Part: the tie between a pump cabinet and its floor anchor. The cabinet stands on its own feet, so this part only stops it from sliding or being knocked.

The anchor is an M12 stud, upright, 30 behind the outer face of the cabinet's back wall. The wall is 2 mm stainless 304 and ends 26 above the floor; the part joins it at that lower edge. One nut goes below the part and one above, so that it can be held without lifting the feet.

Load: 250 N sideways in any direction, and 150 N up or down from badly set nuts. Stay within 70 of the wall. The floor is washed, and solvent may drip on it. Each system takes four, so 120 a year.

A flat plate is enough, because the two nuts set their own height on the stud. I cut it by laser from 5 mm 304, which welds to the stainless wall and stands washing.

It is 60 wide along the wall and reaches out 50, so 20 of plate remains beyond the anchor's centre. The 13.5 hole leaves 0.75 all round an M12 stud for drilling errors in the floor.

The vertical load bends it most: 150 N × 30 mm = 4,500 N mm at the wall, on a section modulus of 60 × 5² / 6 = 250 mm³. That is 18 MPa. Sideways, 250 N × 30 mm on 3,000 mm³ gives 2.5 MPa.

The outer corners are rounded to 12, since people walk behind the cabinet. There is no fold.

CAD program (OpenSCAD, mm):

```openscad
// Anchor lug.

$fn = 96;

FOOT_PLATE_T = 5;
ANCHOR_W = 60;
ANCHOR_L = 50;
ANCHOR_REACH = 30;
M12_CLEAR = 13.5;
CORNER_R = 12;
eps = 0.01;

half = ANCHOR_W / 2;

module outline() {
    hull() {
        translate([-half, 0])
            square([ANCHOR_W, ANCHOR_L - CORNER_R]);
        for (side = [-1, 1])
            translate([side * (half - CORNER_R), ANCHOR_L - CORNER_R])
                circle(r = CORNER_R);
    }
}

// Upright holes from z downward.
module holes(d, places, z, depth) {
    for (place = places)
        translate([place[0], place[1], z - depth - eps])
            cylinder(d = d, h = depth + 2 * eps);
}

difference() {
    linear_extrude(FOOT_PLATE_T)
        outline();
    holes(M12_CLEAR, [[0, ANCHOR_REACH]], FOOT_PLATE_T, FOOT_PLATE_T);
}
```
